The tail bearing of a 24,000 rpm router spindle needs a seat that also closes the motor chamber toward the cooling fan. From the body's rear face inward, the body is bored 76 mm and the bearing, 32 mm outside, lies at 7 to 16 mm with a spring 1.6 mm high behind it; the winding begins at 26 mm. Outward, a 25 mm lock nut reaches 1 mm, a 16 mm fan hub starts at 3 mm, and the fan's skirt, 26 mm inside, ends at 6 mm with its disc at 10 mm. Four M4 threads lie on 73x49 mm, and air ducts in the body's corners, beyond 25 mm sideways and 31 mm up, must stay open. The bearing carries about 170 N and must slide as the shaft warms.

The outer ring has to slide without rattling. An aluminium seat would grow 32 × 11e-6 × 40 = 0.014 mm more than the ring at 40 K, more than doubling the 0.01 mm play. C45 steel grows with it. The shape, a disc with a hub and two lugs, is forged, then turned; bore and 76 mm spigot are ground together to stay concentric.

The 5 mm flange is an 80 mm disc with lugs only at the sides, so it covers the motor bore and leaves the corner ducts open. A 42 mm hub reaches 17 mm inward round the bearing.

The bore is open to the motor, so the bearing enters from there, and a shoulder at 5.4 mm carries the spring. Toward the fan it narrows to 16.8 mm, 0.4 mm clear of the fan hub. A 25 mm spout reaches into the fan's skirt, making a second turn for dust.

The part in build123d (millimetres):

```python
"""Rear seat."""

from build123d import *

BACK_BORE = 76
CLEAR = {3: 3.4, 4: 4.5, 5: 5.5}  # ISO 273 clearance holes
MAZE_GAP = 0.4
REAR_OD = 32
REAR_Y = 7
REAR_PLAY = 0.01
WAVE_H = 1.6
LOCK_D, LOCK_B = 25, 8  # lock nut M15 x 1
SEAT_W, SEAT_H, SEAT_T, SEAT_R, SEAT_D, SEAT_PITCH = 83, 59, 5, 5, 80, (73, 49)
HUB_D, HUB_L, WEB_T, SPOUT_D, SPOUT_L = 42, 17, 4, 25, 4  # the fan's skirt runs round the spout, its hub inside it: a labyrinth
FAN_HUB = 16
SPRING_Y = REAR_Y - WAVE_H
FAN_HUB_Y = REAR_Y - LOCK_B - 2
SPOUT_Y = -SEAT_T - SPOUT_L
LIP_GAP = 0.5
REAR_LIP_D = FAN_HUB + 2 * MAZE_GAP


def corners(pitch):
    return [(sx * pitch[0] / 2, sy * pitch[1] / 2) for sx, sy in ((1, 1), (-1, 1), (-1, -1), (1, -1))]


SEAT_HUB = [(HUB_D - 2, HUB_L), (HUB_D, HUB_L - 1), (HUB_D, WEB_T), (BACK_BORE - 1, WEB_T), (BACK_BORE, WEB_T - 1), (BACK_BORE, 0)]
SEAT_SPOUT = [(SPOUT_D - 1, SPOUT_Y), (SPOUT_D, SPOUT_Y + 0.5), (SPOUT_D, -SEAT_T)]
SEAT_BORE = [(REAR_OD + 1, HUB_L), (REAR_OD + REAR_PLAY, HUB_L - 1), (REAR_OD + REAR_PLAY, SPRING_Y), (LOCK_D + 2 * LIP_GAP, SPRING_Y),
             (LOCK_D + 2 * LIP_GAP, FAN_HUB_Y + 1), (REAR_LIP_D, FAN_HUB_Y + 1), (REAR_LIP_D, SPOUT_Y)]  # open to the motor, shut toward the fan


def turned(outline):
    """A solid of revolution about Z from (diameter, z) points."""
    with BuildPart() as solid:
        with BuildSketch(Plane.XZ):
            Polygon(*[(d / 2, z) for d, z in outline], align=None)
        revolve(axis=Axis.Z)
    return solid.part


def flange_outline(width, height, radius, disc):
    """A disc that shuts the motor chamber and two lugs that leave the ducts open."""
    with BuildSketch() as outline:
        RectangleRounded(width, height, radius)
        Circle(disc / 2)
        fillet(outline.vertices().sort_by(lambda v: abs(v.X))[:4], 9)
    return outline.sketch


with BuildPart() as seat:
    extrude(flange_outline(SEAT_W, SEAT_H, SEAT_R, SEAT_D), amount=-SEAT_T)
    with Locations(*corners(SEAT_PITCH)):
        Hole(CLEAR[4] / 2)
    add(turned([(0, HUB_L), *SEAT_HUB, *SEAT_SPOUT[::-1], (0, SPOUT_Y)]))
    add(turned([(0, HUB_L), *SEAT_BORE, (0, SPOUT_Y)]), mode=Mode.SUBTRACT)

result = seat.part
```
